- Marks the zero position of a robot's axis. A gauge on one cast link feels for it on the next.
- The gauge's sprung pin is 4 mm across with a 90° cone and a 0.6 mm flat tip. It slides sideways over the mark and must find one lowest point.
- The mark sits in a casting: a 16 mm hole, 13 deep, in a rough, painted skin.
- The feeling face must stand 5 mm above that skin.
- No load but the gauge's spring.
- Must read the same after years of damp and washing, without paint or rust.
- Three in each robot, so 1200 a year.

Paint and rust would both shift the reading, so the mark is a separate stainless pin, pressed in after casting work. Grade 303 cuts freely, which suits 1200 small turned pieces a year.

It is 17 mm long: 12 in the hole, 5 above the skin. The hole is 1 mm deeper, so the pin doesn't bottom early. The pin is held to 16.03 to 16.04 mm. At the casting's general tolerance of ±0.2 the hole could come out wider than that, and the pin would drop in loose. So the casting's designer is asked to call the hole out as reamed to 16 H7, which is 16.000 to 16.018. The pin then sits 0.012 to 0.04 tight, and needs no glue or screw. A slim lead at the lower end starts it straight.

The notch is a V of 120°, 1.5 mm deep and 5.2 wide, milled right across the top. It is blunter than the gauge's 90° cone, so the flat tip settles between the flanks before the cone's sides touch. A V sharper than the cone would stop it at the edges. A straight groove also forgives a pin that meets it a little off centre along its length.

It has to lie across the gauge's path. A V-shaped punch holds it that way during pressing, so the pin needs no flat or key.

The model, in CadQuery:

```python
"""Notch pin. Is pressed in with a V-shaped punch, which holds its notch across the way of the gauge's pin.

Z = 0 is its top face, 5 mm above the casting's skin; the notch runs along X."""

import math
import cadquery as cq

NOTCH_ANGLE, NOTCH_DEEP, NOTCH_LONG = 120, 1.5, 16  # a milled V across the pin's way
NOTCH_PIN = (16, 12, 5)
PRESS = 0.04  # at most: the pin is held to 16.03 to 16.04, for a hole reamed to 16 H7

r = (NOTCH_DEEP + 1) * math.tan(math.radians(NOTCH_ANGLE / 2))
notch = (
    cq.Workplane("YZ")
    .polyline([(0, -NOTCH_DEEP), (r, 1), (-r, 1)])
    .close()
    .extrude((NOTCH_LONG + 2) / 2, both=True)
)

NOTCH_PIN_PROFILE = [((NOTCH_PIN[0] + PRESS) / 2 - back, z) for back, z in ((0.5, -sum(NOTCH_PIN[1:])), (0, 1.5 - sum(NOTCH_PIN[1:])), (0, -0.5), (0.5, 0))]

pin = (
    cq.Workplane("XZ")
    .polyline([(0, -sum(NOTCH_PIN[1:])), *NOTCH_PIN_PROFILE, (0, 0)])
    .close()
    .revolve(360, (0, 0, 0), (0, 1, 0))
    .cut(notch)
)

result = pin
```
